Grip for the two driven wheels of a floor toy for toddlers; 200,000 pieces a year.

- Wheel rim: 20 mm diameter, 5 mm wide. Round its middle runs a ridge, 0.5 mm high and 1.5 mm wide, with six notches, each 3 mm long.
- Axle centre: 12 mm above the floor. The wheel looks out through a window 5.8 mm wide.
- Each wheel carries about 1 N. The drive can put up to 33 mN m on one wheel before its clutch slips.
- Dry, hard indoor floors. High friction is wanted, and no marks on the floor.
- It must not creep round the rim, and must not come off when a child pulls at it: loose, it would be a choking hazard.
- Fitted by hand or with a simple cone. No adhesive, as the line has no time for curing.

With 1 N on each wheel, the grip has to come from the material. A soft TPE gives it, and it runs on ordinary injection machines without the curing time of rubber.

The tyre is moulded 24 mm across and 5 mm wide, and clears the window by 0.4 mm on each side. Stretched on the rim it grows to about 24.4 mm across, so the axle stands some 0.2 mm higher than 12 mm, which does no harm. Its bore is 19.5 mm, which stretches by 2.6 % on the rim and holds it down. A groove 1.6 mm wide takes the ridge and keeps the tyre from walking sideways. The groove is broken by six keys, 2.9 mm long, that sit in the notches. At 33 mN m they share 33/10.25 = 3.2 N, so the tyre can't creep even if the stretch relaxes.

Outer corners are rounded by 0.8 mm, which helps the wheel to scrub round and gives fingers less to grip. The mould parts in the middle, and the tyre strips off the core. Whether it stays on under a child's pull needs a test.

The part in CadQuery (millimetres):

```python
"""Tyre, about its own centre; Z runs along the axle."""

import cadquery as cq

THIN = 1.5  # width of the rim's ridge
PLAY = 0.1  # the groove is so much wider than the ridge, and each key so much shorter than its notch
WHEEL_D = 24
WHEEL_W = 5
RIM_D, RIM_RIDGE, RIM_NOTCHES, TYRE_STRETCH = 20, 0.5, 6, 0.5


def rim_ridge(grow):
    """The ridge round the rim; its notches key the tyre."""
    notches = (
        cq.Workplane("XY")
        .polarArray(RIM_D / 2 + 1, 180 / RIM_NOTCHES, 360, RIM_NOTCHES)
        .box(2.2, 3 - 2 * grow, WHEEL_W)
    )
    return (
        cq.Workplane("XY")
        .cylinder(THIN + 2 * grow, RIM_D / 2 + RIM_RIDGE)
        .cut(notches)
    )


tyre = (
    cq.Workplane("XY")
    .cylinder(WHEEL_W, WHEEL_D / 2)
    .edges("%CIRCLE")
    .fillet(0.8)
    .faces(">Z")
    .workplane()
    .hole(RIM_D - TYRE_STRETCH)
    .cut(rim_ridge(PLAY / 2))
)

result = tyre
```
